This part closes the bottom of a benchtop flask heater and holds its controls. Heights are from the bench; angles run from the front toward the right.

- A drum, 392.0 mm outside, enters from above down to 79 mm. Its bead rests on this part at 94 mm. Five M3 threads in it, at 88 mm, start at 0° and stand 72° apart.
- Drum and flask press down with 180 N. Four bought feet, 18 mm wide and 15 mm high, take M4. No tipping at 10°, with the mass up to 275 mm high.
- At 48.5 mm: M8 control at 0°, its tab 11.5 mm aside; M12 lamps at ±16°; cord bush at 180° and fuse holders at 193° and 205°, each for a 12.7 mm hole with flats 11.4 mm apart.
- A circuit board on 98 × 68 mm centres, 85 mm ahead of the axis, sheds 5 W.
- A 19.05 mm drain passes the centre.
- The cord brings 230 V. Its earth core ends on an M4 stud on the floor, 45 mm right of the axis and 150 mm behind it; the drum's earth lead starts from a second, 110 mm right and 110 mm behind. Toothed washers inside the wall, 15 mm wide at the control and 20.5 mm at the lamps, earth their metal fronts.
- 1,000 a year, with cheap tooling.

The part is a round cup with many holes, and 1,000 a year won't pay for drawing dies. I spin it from 0.91 mm DC01 steel, drill it in a jig, punch the three flatted holes and powder-coat it.

Without studs the pan would have no earth point, and a coat all over would insulate the control and lamps, so a loose live wire could make them or the pan deadly to touch. Before coating, as the heat would burn the paint, two M4 × 8 studs are welded to the floor at the places given, and the drain is brazed in; the studs, and lands inside the wall 18 mm wide round the control's hole and 24 mm round the lamps', are then masked to stay bare. The lands are wider than the washers, which touch the hollow wall only at their outer edges. The studs and the drain are pieces of their own, so the model shows the pan alone; a comment in it gives the welding, brazing and masking.

The wall is 395 mm outside and runs from 15 to 94 mm, so its rim meets the drum's bead. Inside it measures 393.2 mm, which gives the drum 0.6 mm a side. The five screw holes are 4 mm, so M3 screws still find their threads with the drum up to 0.5 mm off centre, which is most of that play.

The feet go far out, on a radius of 181 mm. The tipping edge is then 181 × cos 45° = 128 mm from the axis, and atan(128/275) = 25°, well over 10°.

Ten 6 mm vents lie in the floor in two rows, 100 mm to either side of the axis, clear of the board, so air can reach it from below. The centre hole is 19.2 mm, a close fit for brazing the drain.

The model, in build123d:

```python
"""Base pan."""

from build123d import *

BODY_R = 197.5
SHEET = 0.91
CORNER = 3
FOOT_H = 15
FOOT_R = 181
FOOT_ANGLE = 35
FLOOR_Z, BASE_TOP = FOOT_H + SHEET, 94
SCREW_Z, SCREW_ANGLES = 88, range(0, 360, 72)
M3_CLEAR, M3_WIDE, M4_CLEAR = 3.4, 4, 4.5
TUBE_HOLE = 19.2
VENT, VENT_PITCH, VENT_X = 6, 14, 100  # to both sides of the board
PANEL_Z, LAMP_ANGLE = 48.5, 16
LABEL_T = 0.25
LABEL_R = BODY_R + LABEL_T
BARREL_HOLE = 12.2
FUSE_ANGLES = (205, 193)
GRIP_HOLE, GRIP_FLATS = 12.7, 11.4  # double-D holes of cord grip and fuse holders
BUSH_HOLE = 8.3
TAB_X = 11.5
TAB_HOLE = 3
BOARD_Y = -85
BOARD_HOLES = [(x, y) for x in (-49, 49) for y in (-34, 34)]


def on_wall(angle, z, r=BODY_R):
    """A place on the round wall, with z outward and y up."""
    return Rot(0, 0, angle) * Pos(0, -r, z) * Rot(90, 0, 0)


FEET = [Rot(0, 0, FOOT_ANGLE + a) * Pos(0, -FOOT_R, FOOT_H) for a in range(0, 360, 90)]
HOUSING_SCREWS = [on_wall(a, SCREW_Z) for a in SCREW_ANGLES]
LAMPS = [on_wall(a, PANEL_Z, LABEL_R) for a in (-LAMP_ANGLE, LAMP_ANGLE)]
FUSES, GRIP = [on_wall(a, PANEL_Z) for a in FUSE_ANGLES], on_wall(180, PANEL_Z)
POSTS = [Pos(x, BOARD_Y + y, FLOOR_Z) for x, y in BOARD_HOLES]
VENTS = [Pos(x, BOARD_Y + k * VENT_PITCH, FOOT_H) for x in (-VENT_X, VENT_X) for k in range(-2, 3)]
POT_HOLES = [(BUSH_HOLE, [on_wall(0, PANEL_Z)]), (TAB_HOLE, [on_wall(0, PANEL_Z) * Pos(TAB_X, 0)])]
BASE_HOLES = [(M3_WIDE, HOUSING_SCREWS), *POT_HOLES, (BARREL_HOLE, LAMPS), (M4_CLEAR, FEET), (M3_CLEAR, POSTS), (VENT, VENTS)]
BASE_LINE = FilletPolyline((TUBE_HOLE / 2, FOOT_H), (BODY_R, FOOT_H), (BODY_R, BASE_TOP), radius=CORNER)


def spun(line, thickness):
    """A round sheet piece; the metal lies to the left of the line."""
    with BuildPart() as piece:
        with BuildSketch(Plane.XZ):
            with BuildLine():
                add(line)
                offset(amount=thickness, side=Side.LEFT)
            make_face()
        revolve()
    return piece.part


def drilled(blank, holes, reach=3):
    with BuildPart() as piece:
        add(blank)
        for d, places in holes:
            with Locations(*places):
                Cylinder(d / 2, 2 * reach, mode=Mode.SUBTRACT)
    return piece.part


# Before coating, M4 x 8 earth studs are welded to the floor at (45, 150) and (110, 110), and the drain is brazed into the centre hole.
# Masked from the coat: the studs and, inside the wall, lands 18 wide round the control's hole and 24 round the lamps'.
with BuildPart() as pan:
    add(drilled(spun(BASE_LINE, SHEET), BASE_HOLES))
    with BuildSketch(GRIP, *FUSES):
        Circle(GRIP_HOLE / 2)
        Rectangle(GRIP_HOLE, GRIP_FLATS, mode=Mode.INTERSECT)
    extrude(amount=3, both=True, mode=Mode.SUBTRACT)

result = pan.part
```
